We need the straight link that forms most of the spinning ring's wall, its spokes and several ties in the chassis. It joins pieces at five places in line: 0, 8, 16, 24 and 32 mm from the first hole's axis.

Pins of 4.8 mm go through, with ridges 4.98 mm across. A pin's 6.0 mm collar reaches 0.9 mm in from the grid plane on one side. Its 5.5 mm lip must spring out 7.1 mm from that plane. Cross axles 4.78 mm across also pass through and must turn freely.

Beams stack every 8.0 mm and lie side by side every 8.0 mm, so stay inside that both ways. A hard hit puts 60 N along the length. Use is indoors and dry. Members take it apart often, and either face may be up. Volume is 145,000 a year.

Either face may be up, so the beam is symmetrical about its mid height. It is 7.8 mm high and 7.4 mm wide, which leaves 0.2 and 0.6 mm to its neighbours on the 8 mm grid.

Each hole is 4.9 mm at its waist, with a 6.2 x 0.8 mm recess at both mouths. One recess takes the pin's collar, and the other lets the lip spring out at 7.1 mm.

I mould it in ABS, parted at half height. Core pins from both halves meet at the waist, so each hole opens outward with 0.6° of draft. Small triangular pockets, 2.6 mm deep, thin the lumps between holes.

At a hole the net section is about 17 mm², so 60 N gives 3.5 MPa, far below ABS's strength. The fits set the size, not the load.

CAD program (CadQuery, mm):

```python
"""Beam 5."""

import math
import cadquery as cq

PITCH = 8.0
BEAM_W = 7.4
BEAM_H = 7.8
HOLE, RECESS, RECESS_DEEP = 4.9, 6.2, 0.8  # round hole, and the recess at each of its mouths
SEAT = (PITCH - BEAM_H) / 2 + RECESS_DEEP  # from a grid plane to the floor of a recess
POCKET_W, POCKET_SIDE, POCKET_DEEP = 2.0, 2.6, 2.6  # the two small pockets between neighbouring holes
DRAFT = 0.6
SLOPE = math.tan(math.radians(DRAFT))


def both_ends(half):
    """A profile (r, z) and its mirror image below z = 0."""
    return half + [(r, -z) for r, z in reversed(half) if z]


def round_hole():
    floor, mouth = PITCH / 2 - SEAT, BEAM_H / 2 + 0.02
    profile = both_ends([(HOLE / 2, 0), (HOLE / 2 + floor * SLOPE, floor), (RECESS / 2 - 0.02, floor), (RECESS / 2, mouth), (0, mouth)])
    return cq.Workplane("XZ").polyline(profile).close().revolve(360, (0, 0, 0), (0, 1, 0))


def pockets():
    return (
        cq.Workplane("XY", origin=(0, 0, -BEAM_H / 2))
        .polyline([(-POCKET_W / 2, POCKET_SIDE), (0, 0.6), (POCKET_W / 2, POCKET_SIDE)]).close()
        .polyline([(POCKET_W / 2, -POCKET_SIDE), (0, -0.6), (-POCKET_W / 2, -POCKET_SIDE)]).close()
        .extrude(POCKET_DEEP, taper=1)
        .mirror("XY", union=True)
    )


pattern = "o" * 5
span = (len(pattern) - 1) * PITCH

beam = (
    cq.Workplane("XY")
    .center(span / 2, 0)
    .slot2D(span + BEAM_W, BEAM_W)
    .extrude(BEAM_H / 2, taper=DRAFT)
    .mirror("XY", union=True)
)

hole = round_hole()
for n in range(len(pattern)):
    beam = beam.cut(hole.translate((n * PITCH, 0, 0)))

# Pockets between neighbouring upright holes.
pocket = pockets()
for n in range(len(pattern) - 1):
    beam = beam.cut(pocket.translate(((n + 0.5) * PITCH, 0, 0)))

result = beam
```
